The hub of a 0.3 kg quadcopter joins everything below. Heights are from the floor; x points to the rear.

- Four 5 mm square tubes lie on the diagonals, axes at 44 mm, inner ends 42.5 mm from the centre. They are laid in from below, already wired. A cap under each has two 1.7 mm screws, 48.5 mm out and ±5.2 mm across.
- A 52 × 60 × 1 mm circuit board, underside at 53 mm, hangs on rubber grommets (3.4 mm bore) at (±20.5, ±14).
- A battery box seats at 46.3 mm, with 1.7 mm screws at (±30, ±22.7).
- Foam-body pads seat at 53 mm, 58 mm out on the diagonals, screws ±7.5 mm across.
- Two 1.6 mm supply leads leave rearward at y = ±2.4 mm, 48.2 mm up; a tug must not reach their solder.
- A 1 mm wire aerial stands on the board at (−23.5, 0) and rises to 85 mm; its way up must stay free.
- Headroom ends at 77 mm, but at 93 mm in a vault over the middle, about 62 mm wide.
- Landing: 50 N down at the centre, 12.5 N up at each foot, 224 mm out. Sink must be small.
- 60,000 a year.

Stiffness at low mass decides this part, so it is moulded in glass-filled nylon: a shallow cup 84 mm across with 1 mm walls, and ribs on top.

Two 1.4 mm ribs run from each tube to the one opposite and stand 16 mm over the cup, using the headroom at its rim. Near the centre each pair carries 12.5 N × 224 mm = 2.8 N·m, about 32 MPa in the ribs alone. They keep full height out to the cup's rim, where the tubes end and the frame takes the whole moment.

The tube channels open downward from end to end, so a wired arm drops in with its plug on. Each is 5.04 mm wide at its roof.

The board's posts end in spigots that pass through the grommets. The screws stop on the spigots, so every grommet is squeezed alike. Four longer posts reach down to the battery box. The aerial passes through the front one of the cup's four windows. A lug under the rim has two slots, 0.08 mm tight on the supply leads. These only keep the leads in place: they are open below and 1.1 mm long, and hold a lead with about a newton, so with them alone a tug would reach the solder. Hot-melt glue therefore fixes the leads once they are laid in. It fills both slots, covers 10 mm of each lead inside the lug and 12 × 5 mm of the lug's inner face, and ends flush with the lug's lower edge, because the battery slides out below. The bond on each lead is π × 1.6 × 10 = 50 mm², and that on the lug is as large; at a cautious 0.5 MPa either holds 25 N, eight times the craft's weight. The leads need PVC insulation, as the glue doesn't stick to silicone. Everything draws up or down, so two plates suffice.

CAD program (CadQuery, mm):

```python
"""Centre frame. A shallow ribbed cup that carries the booms, the board and the battery box."""

import math
import cadquery as cq

DRAFT, FINE_DRAFT = 1, 0.6
WALL, INSIDE_R = 1.2, 0.5
PILOT_D = 1.35
CLEAR_D = 1.9
BOSS_D = 4.2
BOOM_Z = 44
BOOM_SIZE = 5
WIRE_WAY = 3.6  # narrower than the tube's 4 mm bore, so the wires stay off its edge
FRAME_R, FRAME_TOP, FRAME_RIM_Z, FRAME_WALL = 42, 59, 50, 1
SOCKET_SIZE, SOCKET_Z, SOCKET_ROOF, SOCKET_END, BOOM_START = 7.6, 40.9, 1.5, 62, 42.5
CAP_SCREWS, CAP_BOSS_D, CAP_PILOT_DEPTH = [(48.5, y) for y in (-5.2, 5.2)], 4.4, 7
CAP_THICKNESS, CAP_GAP = 2, 0.15  # the cap stands this far off the frame, so its screws squeeze the boom
RIB, RIB_Y, RIB_END, RIB_KNEE, RIB_TOP, RIB_INSIDE = 1.4, 3.05, 52, 42, 75, 36.5  # two ribs from each boom to the one opposite, at full height out to the cup's rim
FRAME_WINDOW_D, FRAME_WINDOW_R = 22, 24
RELIEF_ARC, RELIEF_Z, RELIEF_WALL, RELIEF_NIP = 20, 46.8, 1.5, 0.08  # a lug under the rim keeps the supply leads in place; hot-melt glue fixes them to it
PAD_R = 58
PAD_Z = 53
PAD_THICKNESS = 1.5
PAD_SCREW_Y = 7.5
BOARD_THICKNESS = 1
BOARD_Z = 53
BOARD_HOLES = [(x, y) for x in (-20.5, 20.5) for y in (-14, 14)]
GROMMET_BORE = 3.4
GROMMET_FLANGE = 1.2
GROMMET_NIP = 0.15
BOARD_POST_D = 5.2
SUPPLY_PADS = [(22, 2.4), (22, -2.4)]
BAY_HEIGHT = 17  # takes a pack that has swollen by 5 %
BOX_Z = 26.5
BOX_LIP = 1.6
BOX_LIP_Z = BOX_Z + WALL + BAY_HEIGHT
BOX_TOP = BOX_LIP_Z + BOX_LIP
BOX_SCREWS = [(x, y) for x in (-30, 30) for y in (-22.7, 22.7)]
SUPPLY_LEAD_Z = 48.2
CHAMFER = 0.3
SUPPLY_WIRE_D = 1.6


def lean(height, draft=DRAFT):
    """How far a drafted wall moves over that height."""
    return height * math.tan(math.radians(draft))


def tapered(sketch, z, height, draft=DRAFT):
    """The sketch set at z and extruded by height (negative: downward), narrowing by the draft."""
    body = sketch.extrude(abs(height), taper=draft)
    if height < 0:
        body = body.mirror("XY")
    return body.translate((0, 0, z))


def oblong(x0, x1, y0, y1, corner=0):
    outline = cq.Sketch().push([((x0 + x1) / 2, (y0 + y1) / 2)]).rect(x1 - x0, y1 - y0)
    if corner:
        outline = outline.reset().vertices().fillet(corner)
    return cq.Workplane("XY").placeSketch(outline)


def discs(points, d):
    return cq.Workplane("XY").pushPoints(points).circle(d / 2)


def pilots(points, z, depth):
    """Cored holes for thread-forming screws that enter at z; they have their size halfway down."""
    return tapered(discs(points, PILOT_D + lean(abs(depth), FINE_DRAFT)), z, depth, FINE_DRAFT)


def pad_bosses():
    return [(PAD_R, -PAD_SCREW_Y), (PAD_R, PAD_SCREW_Y)]


def in_frame(points):
    """Points of the product in the frame's own axes, which run along the booms."""
    return [((x + y) / math.sqrt(2), (y - x) / math.sqrt(2)) for x, y in points]


FRAME_CEILING = FRAME_TOP - FRAME_WALL
SOCKET_CEILING = BOOM_Z + BOOM_SIZE / 2
BOARD_POST_Z = BOARD_Z + BOARD_THICKNESS + GROMMET_FLANGE - GROMMET_NIP
SPIGOT_Z = BOARD_Z - GROMMET_FLANGE + GROMMET_NIP
CAP_Z = SOCKET_Z - CAP_GAP - CAP_THICKNESS
BOX_PILOT_DEPTH = 6


def frame_room():
    room = tapered(discs([(0, 0)], 2 * (FRAME_R - FRAME_WALL + lean(FRAME_RIM_Z - CAP_Z))), CAP_Z, FRAME_CEILING - CAP_Z)
    return room.faces(">Z").edges().fillet(INSIDE_R)


def frame_post_cores():
    return tapered(discs(in_frame(BOX_SCREWS), 2.4), FRAME_TOP, BOX_TOP + BOX_PILOT_DEPTH + 1 - FRAME_TOP)


def socket_cores():
    """Open upward: the trough between a socket's walls, and the hollows of its two bosses."""
    half = RIB_Y - RIB / 2 - 0.05
    return [tapered(oblong(FRAME_R + 0.05, SOCKET_END - WALL, -half, half, INSIDE_R), PAD_Z, SOCKET_CEILING + SOCKET_ROOF - PAD_Z),
            tapered(discs(CAP_SCREWS, 2.4), PAD_Z, SOCKET_Z + CAP_PILOT_DEPTH + 1 - PAD_Z)]


def socket_channel():
    """Open downward from end to end, so that a wired arm is laid in with its plug on; the boom stops on the wire way's shoulders."""
    depth = SOCKET_CEILING - SOCKET_Z
    half, way = BOOM_SIZE / 2 + 0.02 + lean(depth, FINE_DRAFT), WIRE_WAY / 2
    return (
        tapered(oblong(BOOM_START - lean(depth, FINE_DRAFT), SOCKET_END + 1, -half, half), SOCKET_Z, depth, FINE_DRAFT)
        .union(tapered(oblong(BOOM_START - CHAMFER, SOCKET_END + 1, -half - CHAMFER, half + CHAMFER), SOCKET_Z, 1.5 * CHAMFER, 45))
        .union(tapered(oblong(RIB_INSIDE, BOOM_START + 1, -way, way), SOCKET_Z, depth - 0.7, FINE_DRAFT))
    )


def frame_socket():
    """One boom socket with its bosses, ears and ribs, along +x."""
    half, inner = SOCKET_SIZE / 2, FRAME_R - FRAME_WALL
    ears = (
        cq.Workplane("XY", origin=(PAD_R, 0, PAD_Z))
        .slot2D(2 * PAD_SCREW_Y + 5.5, 5.5, 90)
        .extrude(-PAD_THICKNESS)
    )
    socket = (
        tapered(oblong(inner - 0.5, SOCKET_END, -half, half), PAD_Z, SOCKET_Z - PAD_Z, FINE_DRAFT)
        .union(tapered(discs(CAP_SCREWS, CAP_BOSS_D), PAD_Z, SOCKET_Z - PAD_Z, FINE_DRAFT))
        .union(ears)
    )
    for y in (-RIB_Y, RIB_Y):
        rib = tapered(oblong(-1, RIB_END + 1, y - RIB / 2, y + RIB / 2), PAD_Z, RIB_TOP - PAD_Z, FINE_DRAFT)
        socket = socket.union(rib.intersect(rib_side()))
    for core in socket_cores():
        socket = socket.cut(core)
    ear_holes = (
        cq.Workplane("XY", origin=(0, 0, PAD_Z))
        .pushPoints(pad_bosses())
        .circle(CLEAR_D / 2)
        .extrude(-PAD_THICKNESS)
    )
    return (
        socket.cut(socket_channel())
        .cut(pilots(CAP_SCREWS, SOCKET_Z, CAP_PILOT_DEPTH))
        .cut(ear_holes)
    )


def rib_side():
    return (
        cq.Workplane("XZ")
        .polyline([(0, PAD_Z), (RIB_END, PAD_Z), (RIB_END - 0.2, PAD_Z + 2), (RIB_KNEE, RIB_TOP), (0, RIB_TOP)])
        .close()
        .extrude(SOCKET_SIZE, both=True)
    )


def lead_relief():
    """Two slots, open downward, in a lug that lies along +x."""
    inner, outer, top = FRAME_R - RELIEF_WALL, FRAME_R - FRAME_WALL / 4, FRAME_TOP - FRAME_WALL / 2
    lug = (
        cq.Workplane("XZ")
        .polyline([(inner - lean(top - RELIEF_Z), top), (inner, RELIEF_Z), (outer - lean(PAD_Z - RELIEF_Z), RELIEF_Z), (outer, PAD_Z), (FRAME_R - FRAME_WALL, top)])
        .close()
        .revolve(RELIEF_ARC, (0, 0, 0), (0, 1, 0))
        .rotate((0, 0, 0), (0, 0, 1), -RELIEF_ARC / 2)
    )
    width = SUPPLY_WIRE_D - RELIEF_NIP
    slots = (
        cq.Workplane("YZ")
        .pushPoints([(y, RELIEF_Z) for _, y in SUPPLY_PADS])
        .slot2D(2 * (SUPPLY_LEAD_Z - RELIEF_Z) + width, width, 90)
        .extrude(FRAME_R)
    )
    return lug.cut(slots)


board_posts, box_posts = in_frame(BOARD_HOLES), in_frame(BOX_SCREWS)
inner = FRAME_R - FRAME_WALL
frame = (
    cq.Workplane("XZ")
    .polyline([(0, FRAME_RIM_Z), (FRAME_R - lean(PAD_Z - FRAME_RIM_Z), FRAME_RIM_Z), (FRAME_R, PAD_Z), (FRAME_R - lean(FRAME_TOP - PAD_Z), FRAME_TOP), (0, FRAME_TOP)])
    .close()
    .revolve(360, (0, 0, 0), (0, 1, 0))
    .faces(">Z").edges().fillet(1)
)
socket = frame_socket()
for angle in (0, 90, 180, 270):
    frame = frame.union(socket.rotate((0, 0, 0), (0, 0, 1), angle))
frame = frame.cut(frame_room())
frame = frame.union(lead_relief().rotate((0, 0, 0), (0, 0, 1), -45))
for y in (-RIB_Y, RIB_Y):  # the ribs go on inside the cup
    rib = tapered(oblong(RIB_INSIDE, inner + 0.3, y - RIB / 2, y + RIB / 2), FRAME_CEILING, BOX_TOP + 0.5 - FRAME_CEILING, FINE_DRAFT)
    for angle in (0, 90, 180, 270):
        frame = frame.union(rib.rotate((0, 0, 0), (0, 0, 1), angle))
frame = (
    frame.union(tapered(discs(board_posts, BOARD_POST_D), FRAME_CEILING, BOARD_POST_Z - FRAME_CEILING))
    .union(tapered(discs(board_posts, GROMMET_BORE), BOARD_POST_Z, SPIGOT_Z - BOARD_POST_Z))  # the board's screws stop on these spigots
    .union(tapered(discs(box_posts, BOSS_D + 0.2), FRAME_CEILING, BOX_TOP - FRAME_CEILING, FINE_DRAFT))
    .cut(frame_post_cores())
    .cut(pilots(box_posts, BOX_TOP, BOX_PILOT_DEPTH))
    .cut(pilots(board_posts, SPIGOT_Z, FRAME_TOP - SPIGOT_Z))
)
windows = (
    cq.Workplane("XY", origin=(0, 0, FRAME_TOP))
    .polarArray(FRAME_WINDOW_R, 45, 360, 4)
    .circle(FRAME_WINDOW_D / 2)
    .extrude(-FRAME_WALL)
)

result = frame.cut(windows)
```
